Design the fork on the end of a 2.98 mm sliding rod in a model engine, where a swinging link takes hold. The rod ends in an M2.5 stud 4.2 mm long, its first 1.1 mm relieved. The link's eye is a 3.6 mm ball flatted to 2.2 mm thick, centred 6.6 mm from the rod's shoulder, and swings about 3° down and 2° up. It turns on a bronze sleeve 2.36 mm long, which an M1.6 × 5 pan screw with a 2.4 mm head must clamp inside the fork. Another link's eye passes along one side, 3.1 mm from the rod's axis. The joint carries about 2 N, alternating at up to 25 cycles a second, with a drop of oil now and then. It is a visible part, 1,000 a year.

The passing eye sets the size: a 5.2 mm body clears it by 0.5 mm, and the screw's tip, which stands 0.1 mm out of the tapped cheek on that side, by 0.4 mm. Phosphor bronze bar turns and slots cleanly at this scale and shows as a copper-coloured detail.

The slot is 2.4 mm wide, just over the 2.36 mm sleeve, so the screw pulls both cheeks onto the sleeve while the 2.2 mm eye stays free. It opens at the end and downward; a roof joins the cheeks above, 0.7 mm thick at its crown and 0.35 mm at the slot's front corner.

One cheek is tapped M1.6 and the other has a 1.8 mm clearance hole, so the screw really clamps. The slot sits 0.1 mm off centre to give the tapped cheek 1.5 mm, about four threads. A 2.6 mm spot face seats the screw's head and leaves 1.0 mm of the front cheek.

The M2.5 thread runs 4.3 mm to the slot, room for the whole stud. The screw's centre is only about 1.2 diameters from the edge, which a 2 N load allows.

CAD program (FreeCAD, mm):

```python
"""Clevis. The rod's shoulder is at z = 0, the slot's open end toward +Z, and +X points down."""

import FreeCAD as App
import Part
from FreeCAD import Vector

ROD_THREAD_D = 2.5
CLEVIS_D, CLEVIS_L, CLEVIS_PIN_AT, CLEVIS_STEP_D, CLEVIS_STEP_L = 5.2, 10.5, 6.6, 4.8, 1.4
CLEVIS_TAP, CLEVIS_SLOT_FROM, CLEVIS_ROOF = 5, 4.3, 1.9  # the slot opens downward
CLEVIS_SLOT_Y = -0.1  # off centre, to thicken the tapped cheek
CLEVIS_SCREW_D = 1.6
CLEVIS_CLEAR_D = 1.8
CLEVIS_SEAT_D, CLEVIS_SEAT_Y = 2.6, -2.3  # the spot face under the screw's head
SMALL_EYE_T = 2.2
FLOAT = 0.1
SLOT_W = SMALL_EYE_T + 2 * FLOAT

step = Part.makeCylinder(CLEVIS_STEP_D / 2, CLEVIS_STEP_L)
body = Part.makeCylinder(CLEVIS_D / 2, CLEVIS_L - CLEVIS_STEP_L, Vector(0, 0, CLEVIS_STEP_L))
clevis = step.fuse(body)
bore = Part.makeCylinder(ROD_THREAD_D / 2, CLEVIS_TAP)

y0, y1 = CLEVIS_SLOT_Y - SLOT_W / 2, CLEVIS_SLOT_Y + SLOT_W / 2
z0, z1 = CLEVIS_SLOT_FROM + SLOT_W / 2, CLEVIS_SLOT_FROM + CLEVIS_L
a = Vector(-CLEVIS_ROOF, y0, z0)
b = Vector(-CLEVIS_ROOF, y1, z0)
c = Vector(-CLEVIS_ROOF, y1, z1)
d = Vector(-CLEVIS_ROOF, y0, z1)
bottom = Vector(-CLEVIS_ROOF, CLEVIS_SLOT_Y, CLEVIS_SLOT_FROM)
outline = Part.Wire([
    Part.Arc(a, bottom, b).toShape(),
    Part.LineSegment(b, c).toShape(),
    Part.LineSegment(c, d).toShape(),
    Part.LineSegment(d, a).toShape(),
])
slot = Part.Face(outline).extrude(Vector(CLEVIS_D, 0, 0))

pin = Vector(0, 0, CLEVIS_PIN_AT)
screw = Part.makeCylinder(CLEVIS_SCREW_D / 2, CLEVIS_D, pin, Vector(0, 1, 0))  # M1.6
clearance = Part.makeCylinder(CLEVIS_CLEAR_D / 2, CLEVIS_D, pin, Vector(0, -1, 0))
seat = Part.makeCylinder(
    CLEVIS_SEAT_D / 2, CLEVIS_D, pin + Vector(0, CLEVIS_SEAT_Y, 0), Vector(0, -1, 0)
)

result = clevis.cut(bore).cut(slot).cut(screw).cut(clearance).cut(seat).removeSplitter()
Part.show(result)
```
